- 80,000 a year, for the ends of a pool robot's two brush rollers. Each couples a toothed track to the roller and is its running journal.
- Datum: the axle, at the track's middle; outward is positive, in mm.
- Track: 20 wide, 4 thick. Inner teeth 2.8 high, 4.2 wide at the root and 2.8 at the tip, pitch 10.4 at mid-thickness once stretched on to the wheels, 10.2 as moulded. 18 teeth to a turn.
- Roller tube: 12 square, corner radius 2.5, ending at +5.
- The roller's body ends at -23.
- Bearing cap: nylon, bore 12.2 to 12.4, from +15 to +24.5.
- A separate flange presses into the wheel's outer end, 47 across, and guides the track there. Its outer face, at +14.6, lies opposite the cap's. The inner side has no guide of its own.
- Floor: 44 from the axle.
- Loads: 3.6 N m, and 7.2 N m at peak, when this roller jams; 140 N across the axle at rest, 484 N at peak, when the other roller jams and both strands of the track pull here with 242 N. 60 rpm, both ways.
- Runs in pool water with fine sand.

One piece has to be sprocket, coupling and shaft end, running wet against nylon. Acetal slides well, hardly swells, and moulds all three at once.

- The toothed drum is 55.6 mm across, which puts the track's mid-thickness at 29.8 mm: 18 x 10.4 / 2π. Its grooves are 3.0 mm deep, so the track rests on the drum and not on its tooth tips.
- The inner flange is moulded on, 66 mm across, and stands 1.2 mm above the band. With the outer one separate, the drum's grooves stay open along the axle and need no slides.
- A square socket, 28 mm deep, narrows to a light press on the tube.
- The journal is 12 mm across and hollow. At the peak it sees 484 x 5 / 146 = 17 MPa, about a quarter of acetal's yield.
- Six ribs tie the drum to the hub; the drum wall is 4.3 mm.
- A shoulder at +14.5 leaves 0.5 mm to the cap. The pressed-in flange leaves 0.4 mm, so it meets the cap first, and the thrust seats it on the drum.

The model, in FreeCAD:

```python
"""Track wheel."""

import math
import FreeCAD as App
import Part
from FreeCAD import Vector

DRAFT = 0.6  # degrees, on every moulded wall
LEAN = math.tan(math.radians(DRAFT))
ROLLER_X, ROLLER_Z = 168, 44
TUBE = 12
TUBE_R = 2.5
TUBE_L = 364
JOURNAL_D = 12
FLANGE_D = 66
TRACK_Y = 177
TRACK_T = 4
LUG_H = 9
TRACK_TEETH, TOOTH_H, WHEEL_TEETH, PULLEY_TEETH = 92, 2.8, 18, 15  # a lug on every second tooth
TRACK_SHORT, GUIDE_SHORT = 1.4, 2
PULLEY_Z = 138
GUIDE_X, GUIDE_Z = 66, 122
GUIDE_D = 53


def contour(corners, z, grow=0.0):
    """A closed convex outline at height z through counterclockwise corners (x, y) or (x, y, radius), moved outward by grow."""
    points = [Vector(c[0], c[1], z) for c in corners]
    runs = []
    for k, corner in enumerate(corners):
        a = (points[k] - points[k - 1]).normalize()
        b = (points[(k + 1) % len(points)] - points[k]).normalize()
        out = Vector(a.y + b.y, -a.x - b.x, 0)
        tip = points[k] + out * (grow / (1 + a.dot(b)))
        if len(corner) == 2:
            runs.append([tip])
            continue
        turn = math.acos(a.dot(b))
        radius = corner[2] + grow
        reach = radius * math.tan(turn / 2)
        out.normalize()
        runs.append([tip - a * reach, tip - out * (radius / math.cos(turn / 2) - radius), tip + b * reach])
    edges = []
    for k, run in enumerate(runs):
        if len(run) == 3:
            edges.append(Part.Arc(*run).toShape())
        edges.append(Part.LineSegment(run[-1], runs[(k + 1) % len(runs)][0]).toShape())
    return Part.Wire(edges)


def rect(w, h, r=0, at=(0, 0)):
    return [(at[0] + i * w / 2, at[1] + j * h / 2, *([r] if r else [])) for i, j in ((1, -1), (1, 1), (-1, 1), (-1, -1))]


def span(x0, x1, y0, y1, r=0):
    return rect(abs(x1 - x0), abs(y1 - y0), r, ((x0 + x1) / 2, (y0 + y1) / 2))


def stepped(corners, *levels):
    """An outline carried through levels (height, grow)."""
    return Part.makeLoft([contour(corners, h, g) for h, g in levels], True, True)


def drafted(corners, h0, h1, grow=0.0):
    """An outline extruded from h0, narrowing toward h1 by the draft."""
    return stepped(corners, (h0, grow), (h1, grow - LEAN * abs(h1 - h0)))


def peg(d, h0, h1):
    """A cored hole on the axis: d across at h0, narrowing toward h1 by the draft."""
    length = abs(h1 - h0)
    return Part.makeCone(d / 2, d / 2 - LEAN * length, length, Vector(0, 0, h0), Vector(0, 0, h1 - h0))


def polar(shape, count):
    """Copies of a shape spaced evenly about the Z axis."""
    return [shape.rotated(Vector(0, 0, 0), Vector(0, 0, 1), k * 360 / count) for k in range(count)]


def track_runs(pitch, fitted):
    """The pitch line, clockwise from the pulley: (centre, signed radius, normal's angle in, angle out, straight after)."""
    short, slack = (0, 0) if fitted else (TRACK_SHORT, GUIDE_SHORT)
    guide, x = slack - (GUIDE_D / 2 + LUG_H + TRACK_T / 2), ROLLER_X - short
    wheel, pulley = (n * pitch / math.tau for n in (WHEEL_TEETH, PULLEY_TEETH))
    wheels = [((0, PULLEY_Z - short), pulley), ((GUIDE_X, GUIDE_Z), guide), ((x, ROLLER_Z), wheel), ((-x, ROLLER_Z), wheel), ((-GUIDE_X, GUIDE_Z), guide)]
    leaves = []
    for (a, ra), (b, rb) in zip(wheels, wheels[1:] + wheels[:1]):
        far = math.dist(a, b)
        leaves.append((math.atan2(b[1] - a[1], b[0] - a[0]) + math.acos((ra - rb) / far), math.sqrt(far**2 - (ra - rb) ** 2)))
    runs = []
    for k, (centre, r) in enumerate(wheels):
        start, way = leaves[k - 1][0], math.copysign(1, r)
        runs.append((centre, r, start, start - way * (way * (start - leaves[k][0]) % math.tau), leaves[k][1]))
    return runs


def track_pitch(fitted):
    """The pitch at which a whole number of teeth goes round the wheels."""
    pitch = 10
    for _ in range(12):
        pitch = sum(r * (a - b) + straight for _, r, a, b, straight in track_runs(pitch, fitted)) / TRACK_TEETH
    return pitch


DRUM_PITCH = track_pitch(fitted=True)
WHEEL_R = WHEEL_TEETH * DRUM_PITCH / math.tau - TRACK_T / 2
DRUM_WALL = TOOTH_H + 1.5


def tooth_gap(r, h0, h1):
    """A groove for one of the track's teeth, in a drum that narrows from h0 to h1."""
    floor = r - TOOTH_H - 0.25
    return stepped([(floor, -1.7), (r + 1.7, -3.2), (r + 1.7, 3.2), (floor, 1.7)], (h0, -0.1), (h1, 0.14))


r, rim = WHEEL_R, FLANGE_D / 2
profile = [(0, -23), (9.4, -23), (9.55, -13.5), (rim - 2.6, -13.5), (rim - 2.4, -19), (rim - 0.1, -19), (rim, -11), (r + 0.03, -11), (r - 0.2, 11), (r - DRUM_WALL, 11), (r - DRUM_WALL - 0.24, -11),
           (9.6, -11), (9.4, 8.5), (8.1, 8.5), (8, 14.5), (JOURNAL_D / 2, 14.5), (JOURNAL_D / 2 - 0.1, 23.3), (JOURNAL_D / 2 - 0.7, 24), (0, 24), (0, -23)]
wheel = Part.Face(Part.makePolygon([Vector(x, 0, z) for x, z in profile])).revolve(Vector(0, 0, 0), Vector(0, 0, 1), 360)

ribs = polar(drafted(span(9, r - 3.5, -1, 1), -11.5, 3), 6)
wheel = wheel.multiFuse(ribs).removeSplitter()

wheel = wheel.cut(polar(tooth_gap(r, -11, 11), WHEEL_TEETH)).removeSplitter()
wheel = wheel.cut(stepped(rect(TUBE, TUBE, TUBE_R), (-23, 0.8), (-22, 0.25), (TUBE_L / 2 - TRACK_Y, -0.03)))
wheel = wheel.cut([peg(7.4, 24, 14), peg(10, 4, 11.5)]).removeSplitter()

result = wheel
Part.show(result)
```
